For facing cuts the operator locks the lathe's carriage to the bed by tightening one M16 bolt from above. I need the piece that this bolt pulls up against the bed's front lip.

Datum: the bolt's axis and the lip's underside. "Behind" means towards the bed.

- Bolt: it hangs through the saddle and ends 25 mm above the datum. It turns; your part must not.
- Saddle: its flat underside is 55 mm above the datum.
- Lip: its edge is 20 mm behind the bolt, the bed's wall 50 mm behind.
- Rack: fixed to the wall, its top 20 mm below the datum. It must never be touched.
- Along the bed there are 38 mm free on each side of the bolt.

A spanner gives about 100 N m, or 31 kN in the bolt. Released, the part has to slide along the lip without dragging. It sits among chips and coolant. Build rate: 120 a year.

The clamp works as a lever. A heel, 8 mm wide and 1 high, bears on the saddle 16 mm in front of the bolt, and a jaw reaches under the lip to 44 mm behind it. The bolt pulls between them. If the jaw bears only at its tip, it presses with 31 x 16/60 = 8.3 kN.

The rack limits the jaw's depth. At 15 mm it leaves 5 free. Over the clamp's 60 mm length its root then sees 8,300 x 25/(60 x 15²/6) = about 92 MPa, which suits plain C45.

The body stands 1 mm off the lip's edge. That long flat side stops it from turning with the bolt. The jaw lies 0.05 below the lip when the bolt is just slack, and its tip stays 6 mm off the wall. Each further turn of the bolt lowers the part by 2 mm, and after two and a half the jaw would lie on the rack. Half a turn releases it, but nothing stops the operator from turning on, so as drawn the part misses the need that the rack is never touched.

Two shoulder screws must be added, 8 x 40 with M6 threads, screwed into the saddle's underside 20 mm to each side of the bolt along the bed. They pass through 8.5 mm holes in the part, counterbored 14 mm wide from below up to 17 mm above the datum. Their heads begin 55 - 40 = 15 mm above it, so they catch the part after 2 mm, or one turn, and 3 mm stay free above the rack; further turns only lift the bolt. Until they are fitted, the operator must never turn the bolt back by more than two.

The M16 thread runs right through, and the bolt engages 29 mm of it.

The profile is constant, so it is milled from bar; then it is tapped and blackened.

CAD program (OpenSCAD, mm):

```openscad
// Carriage clamp. The bolt's axis is Z, and +Y points towards the bed.
// z = 0 is the top of the lip, 35 above the brief's datum, the lip's underside.
// APRON_TOP is the height of the saddle's underside.

$fn = 96;

LIP = 35;
RUN = 0.05;
APRON_TOP = 20;

eps = 0.01;

difference() {
    rotate([90, 0, 90])
        linear_extrude(60, center = true)
            polygon([
                [-20, -50],
                [44, -50],
                [44, -LIP - RUN],
                [19, -LIP - RUN],
                [19, APRON_TOP - 1],
                [-12, APRON_TOP - 1],
                [-12, APRON_TOP],
                [-20, APRON_TOP]
            ]);

    translate([0, 0, -50 - eps])
        cylinder(d = 16, h = APRON_TOP + 50 + 2 * eps);
}
```
